A bridge travels along the deck of a bench robot, and its rear needs a cover. The cover hides a motor and moving cables, and closes the back of the bridge's hood. Heights are from the bench, widths from the bridge's middle.

- **Hood:** an upside-down U whose 3 mm rear edge meets this part. Outside, it reaches 231 mm to each side and from 107 to 560 mm high, with 50 mm top corners.
- **Legs:** two aluminium uprights, 208.5 to 218 mm from the middle. Their rear faces lie level with the hood's rear edge and run up to 530 mm.
- **Passage:** plates and tips pass between the legs, below the cross beam at 351 mm. That must stay open.
- **Motor:** 42 mm square, centred 183 mm to one side at a height of 395 mm. It ends 3.5 mm in front of this part and needs air.

It is wiped daily with 70% ethanol, at 15 to 35 °C. It carries no load. Build rate: 150 a year.

The hood's edge and the legs lie in one plane, so the back can be a flat sheet: 3 mm ABS, cut to its outline, with no mould to pay for at 150 a year.

- **Outline:** follows the hood's outside, so the hood's edge is bonded to it all the way round. The two then come off as one cover.
- **Opening:** cut to the legs' inner faces and the beam's underside, with 6 mm corners. A strip 22.5 mm wide is left down each side, which covers the leg and reaches the hood.
- **Vents:** five upright slots, 40 x 4 mm and 10 mm apart, four of them directly behind the motor, which is only 3.5 mm away.
- **Fixing:** four M4 screws into the legs, at 160 and 460 mm. ABS grows more than aluminium: over the 426 mm between screws, 20 °C makes about 0.5 mm. The 5.5 mm holes allow for it.

The model, in CadQuery:

```python
"""Hood back."""

import cadquery as cq

HEAVY = 9.53
WALL = 3

LEG_X = 208.5
LEG_Y = (639, 714)
HOOD_X = 231
HOOD_Z = (107, 560)
HOOD_R = 50
FACE_Z = (351, 468)
HOOD_SCREWS = [(x, z) for x in (LEG_X + HEAVY / 2, -LEG_X - HEAVY / 2) for z in (160, 460)]
CROSS_Z = 395


def arch(x, low, top, radius):
    """A plate behind the legs, with its two top corners rounded."""
    return (
        cq.Workplane("XY", origin=(0, LEG_Y[1], low))
        .box(2 * x, WALL, top - low, centered=(True, False, False))
        .edges("|Y and >Z")
        .fillet(radius)
    )


sketch_plane = cq.Workplane("XZ", origin=(0, LEG_Y[1], 0))

slots = (
    sketch_plane
    .pushPoints([(x, CROSS_Z) for x in range(-195, -150, 10)])
    .slot2D(40, 4, 90)
    .extrude(-WALL)
)
holes = sketch_plane.pushPoints(HOOD_SCREWS).circle(5.5 / 2).extrude(-WALL)

result = (
    arch(HOOD_X, *HOOD_Z, HOOD_R)
    .cut(arch(LEG_X, 0, FACE_Z[0], 6))
    .cut(slots)
    .cut(holes)
)
```
